- Visible housing of a cabinet door's spring latch. It guides the bolt and carries the knob.
- Datum: door face z = 0, knob axis x = y = 0. The door's edge is at x = -14.5.
- Bolt body: 22.7 mm wide, z 3.4 to 8.3, x -12.7 to 6.7. It slides 6 mm towards +x and must stop there. Its nose, 10 mm wide, passes out at -x.
- Two springs, 3.5 mm across, push the bolt towards -x. They need fixed seats at x = 4.8, y = ±7.7, where the bolt's tail has slots 1.65 mm wide, centred on y = ±7.6.
- Knob: 5.3 mm spindle, collar underside at z = 10.2. A cam on its inner end has its upper face at z = 3.0.
- A 1 mm plate, 25 x 26.6 mm, lies on the door and closes the housing. Its tongue, 9 mm wide, runs out under the bolt's nose to the door's edge.
- Four 3 x 12 mm countersunk wood screws, heads 6 mm across, hold the housing. Their pilot holes in the door are at x = ±8.5, y = ±19.
- Loads: 100 N pull on the knob, while the held bolt's tail pushes outwards on the housing with about 20 N; 0.5 N·m on the knob at the end stop, which is 83 N on the bolt.
- Wet hands, steam; 20,000 a year.

Bearing, guides, stop and spring seats must sit accurately to one another, so they belong in one piece. Zinc die casting gives that at this volume, and polished chrome suits wet hands. Everything inside opens towards the door with 2 degrees of draft, so the die draws straight out.

The hollow is 25.6 x 23.6 mm and 8.5 mm deep under a 1.5 mm roof. Its end wall stops the bolt after 6 mm. A window 10.6 mm wide guides the nose, and two 1.5 mm ribs seat the springs and run in the tail's slots, so the bolt is guided at both ends.

An 8 mm boss reaches down to z = 3.2, giving the spindle a bearing 6.8 mm long, drilled to 5.5 mm. When the knob is pulled, the cam bears on the boss's end.

The flange, 29 x 47 x 2.5 mm, has four countersunk screw holes, so the pull and the bolt's push together put no more than about 35 N on a screw. A shallow seat, 27.2 mm long, locates the plate.

CAD program (FreeCAD, mm):

```python
"""Latch case."""

import math

import FreeCAD as App
import Part
from FreeCAD import Vector

CLEAR = 3.4
SCREW_HEAD = 6
SUNK = 0.1
CASE_W = 29
LATCH_L = 47
FLANGE = 2.5
HOOD_H = 10
HOOD_FOOT = 28
HOOD_TOP = 25
HOOD_LEAN = 0.9
LATCH_SCREW_X, LATCH_SCREW_Y = 8.5, 19
DRAFT, PLAY, WALL, ROOT_R = 2, 0.2, 1.5, 0.3
ROOM_W, ROOM_L, ROOF = 25.6, 23.6, HOOD_H - WALL  # the case's hollow
PLATE_T = 1
PLATE_L = 26.6
BORE_D = 5.5
BOSS_D = 8
STROKE = 6
BOLT_Z = 3.4
NOSE_W = 10
BOSS_Z = BOLT_Z - PLAY
SPRING_Y = 7.7
NEST_L = 16.4
SPRING_SEAT = -(STROKE + NEST_L) / 2
SPRING_END = SPRING_SEAT + NEST_L - 2 * PLAY  # the ribs hold the springs off the far ends of their nests in the bolt
RIB_Z = BOLT_Z + 2 * PLAY
RIB_LEAD = 0.8

SLOPE = math.tan(math.radians(DRAFT))
UP = Vector(0, 0, 1)
CORNERS = ((1, 1, 0), (-1, 1, 90), (-1, -1, 180), (1, -1, 270))  # signs of x and y, start angle


def rounded(width, length, radius):
    """Outline of a rectangle with round corners."""
    x, y = width / 2 - radius, length / 2 - radius
    arcs = [
        Part.makeCircle(radius, Vector(sx * x, sy * y, 0), UP, start, start + 90)
        for sx, sy, start in CORNERS
    ]
    edges = []
    for arc, following in zip(arcs, arcs[1:] + arcs[:1]):
        edges += [arc, Part.makeLine(arc.Vertexes[-1].Point, following.Vertexes[0].Point)]
    return Part.Wire(edges)


def drafted(width, length, radius, height):
    """Block with round corners that narrows upwards by the draft."""
    x, y = width / 2 - radius, length / 2 - radius
    top_r = radius - height * SLOPE
    across = Part.Face(Part.makePolygon([
        Vector(-x - radius, -y, 0),
        Vector(x + radius, -y, 0),
        Vector(x + top_r, -y, height),
        Vector(-x - top_r, -y, height),
        Vector(-x - radius, -y, 0),
    ])).extrude(Vector(0, 2 * y, 0))
    along = Part.Face(Part.makePolygon([
        Vector(-x, -y - radius, 0),
        Vector(-x, y + radius, 0),
        Vector(-x, y + top_r, height),
        Vector(-x, -y - top_r, height),
        Vector(-x, -y - radius, 0),
    ])).extrude(Vector(2 * x, 0, 0))
    quarter = Part.makeCone(radius, top_r, height, Vector(0, 0, 0), UP, 90)
    quarters = [
        quarter.rotated(Vector(0, 0, 0), UP, start).translated(Vector(sx * x, sy * y, 0))
        for sx, sy, start in CORNERS
    ]
    return across.multiFuse([along] + quarters).removeSplitter()


def edges_above(shape, z):
    return [edge for edge in shape.Edges if edge.BoundBox.ZMin > z]


def edges_inside(shape, box):
    return [edge for edge in shape.Edges if box.isInside(edge.BoundBox)]


def hood(width, lean, screws):
    """Flange and raised box; at its top, the box's left wall stands in from the flange's edge by lean."""
    foot = rounded(width - 1, HOOD_FOOT, 1.5)
    top = rounded(width - lean - HOOD_LEAN, HOOD_TOP, 1.5)
    raised = Part.makeLoft(
        [
            foot.translated(Vector(0, 0, FLANGE)),
            top.translated(Vector((lean - HOOD_LEAN) / 2, 0, HOOD_H)),
        ],
        True,
        True,
    )
    body = drafted(width, LATCH_L, 0.8, FLANGE).fuse(raised).removeSplitter()
    body = body.makeFillet(1, edges_above(body, HOOD_H - 0.1))
    x, y = (width - 1) / 2 + 0.1, HOOD_FOOT / 2 + 0.1
    root = App.BoundBox(-x, -y, FLANGE - 0.1, x, y, FLANGE + 0.1)
    body = body.makeFillet(ROOT_R, edges_inside(body, root))

    head_r = SCREW_HEAD / 2 + SUNK
    shank = Part.makeCone(CLEAR / 2, CLEAR / 2 + 0.1, FLANGE)
    head = Part.makeCone(0, head_r, head_r, Vector(0, 0, FLANGE - head_r))
    places = [Vector(x, y, 0) for x in screws for y in (-LATCH_SCREW_Y, LATCH_SCREW_Y)]
    for cone in (shank, head):
        for place in places:
            body = body.cut(cone.translated(place))
    return body


def hollow(width, length, height=ROOF):
    block = drafted(width, length, 0.8, height)
    return block.makeFillet(ROOT_R, edges_above(block, height - 0.1))


case = (
    hood(CASE_W, HOOD_LEAN, (-LATCH_SCREW_X, LATCH_SCREW_X))
    .cut(hollow(ROOM_W, ROOM_L))
    .removeSplitter()
    .cut(hollow(ROOM_W, PLATE_L + 3 * PLAY, PLATE_T))  # seat of the back plate
    .removeSplitter()
    # the window that guides the bolt's nose
    .cut(hollow(4 * WALL, NOSE_W + 3 * PLAY).translated(Vector(-CASE_W / 2, 0, 0)))
    .removeSplitter()
)

# the spindle's bearing
boss_h = ROOF - BOSS_Z
boss = Part.makeCone(
    BOSS_D / 2, BOSS_D / 2 - boss_h * SLOPE, boss_h, Vector(0, 0, ROOF), Vector(0, 0, -1)
)
case = case.fuse(boss).removeSplitter()
boss_root = App.BoundBox(
    -BOSS_D / 2 - 0.1, -BOSS_D / 2 - 0.1, ROOF - 0.1,
    BOSS_D / 2 + 0.1, BOSS_D / 2 + 0.1, ROOF + 0.1,
)
case = case.makeFillet(ROOT_R, edges_inside(case, boss_root))
case = case.cut(Part.makeCylinder(BORE_D / 2, HOOD_H))

# two ribs take the springs and guide the bolt's tail
rib_l = ROOM_W / 2 + ROOT_R - SPRING_END
rib_h = ROOF + ROOT_R - RIB_Z
inset = rib_h * SLOPE
rib = Part.makeWedge(
    0, 0, -WALL / 2, -WALL / 2 + inset, inset,
    rib_l, rib_h, WALL / 2, WALL / 2 - inset, rib_l - inset,
)
rib = rib.rotated(Vector(0, 0, 0), Vector(1, 0, 0), -90)
rib = rib.translated(Vector(SPRING_END, 0, ROOF + ROOT_R))
rib = rib.makeChamfer(
    RIB_LEAD,
    [
        edge
        for edge in rib.Edges
        if edge.BoundBox.ZMax < RIB_Z + 0.1 and edge.BoundBox.XMax < SPRING_END + WALL
    ],
)
ribs = [rib.translated(Vector(0, y, 0)) for y in (-SPRING_Y, SPRING_Y)]


def at_rib_root(edge):
    """Whether an edge joins a rib to the roof or to the end wall."""
    box = edge.BoundBox
    on_roof = box.ZMin > ROOF - 0.1
    on_wall = box.XMin > ROOM_W / 2 - 0.7
    return abs(edge.CenterOfMass.y) > SPRING_Y - WALL and (on_roof or on_wall)


case = case.multiFuse(ribs).removeSplitter()
rib_room = App.BoundBox(
    SPRING_END - 0.1, -SPRING_Y - WALL, RIB_Z - 0.1,
    ROOM_W / 2, SPRING_Y + WALL, ROOF + 0.1,
)
case = case.makeFillet(
    ROOT_R, [edge for edge in edges_inside(case, rib_room) if at_rib_root(edge)]
)

result = case
Part.show(result)
```
